The blade spindle of a mower stands in a 2.7 mm steel deck, and belts pull its top backward with about 1,300 N, 30 mm above the sheet. Two of these parts, one at each side of the spindle, must keep the sheet from flexing. They lie under the deck between two cross ribs, 20 mm deep, whose facing sides are 360 mm apart. Bolt heads around the spindle reach 43 mm to either side of its axis, and the turning blade carrier passes 38 mm below the sheet's underside. Wet clippings collect here. 1,200 a year.

The belts tip the spindle with 1,300 × 30 = 39 N m, fore and aft, so the stiffness has to run in that direction. I use S235 box tube, 40 × 20 × 1.5 mm, laid flat.

Each tube, with its rounded corners, has a second moment of area of 11,200 mm⁴. A 180 mm wide strip of the bare sheet has about 280, so the pair does nearly all the work.

The 20 mm height matches the ribs and leaves 18 mm to the blade carrier. Set 70 mm from the spindle's axis, a tube's inner side clears the bolt heads by 7 mm. It is sawn to 360 mm and welded to both ribs and the deck. That closes its ends, so a 5 mm hole in the underside lets the hot gas out during welding. Left open, this hole would let in the wet clippings, and the tube would rust unseen from inside. So I have it shut with a 4.8 mm sealed blind rivet once the deck is painted. The rivet's head is at most 2 mm high, which leaves 16 mm to the blade carrier.

The part in build123d (millimetres):

```python
"""Deck stringer."""

from functools import cache
from build123d import *

TUBE = 40
FLAT_TUBE = 20
RAIL_WALL = 1.5
PIVOT_Y = (535, 935)
CUT = Mode.SUBTRACT


def box_tube(w, h, wall, length):
    with BuildPart() as tube:
        with BuildSketch(Plane.YZ):
            RectangleRounded(w, h, 1.5 * wall)
            RectangleRounded(w - 2 * wall, h - 2 * wall, 0.5 * wall, mode=CUT)
        extrude(amount=length / 2, both=True)
        with Locations((0, 0, -h / 2)):
            Cylinder(2.5, 2 * wall, mode=CUT)  # vent; a 4.8 mm sealed blind rivet shuts it after painting
    return tube.part


@cache
def make_deck_stringer():
    return box_tube(TUBE, FLAT_TUBE, RAIL_WALL, PIVOT_Y[1] - PIVOT_Y[0] - TUBE)  # beside the spindle


result = make_deck_stringer()
```
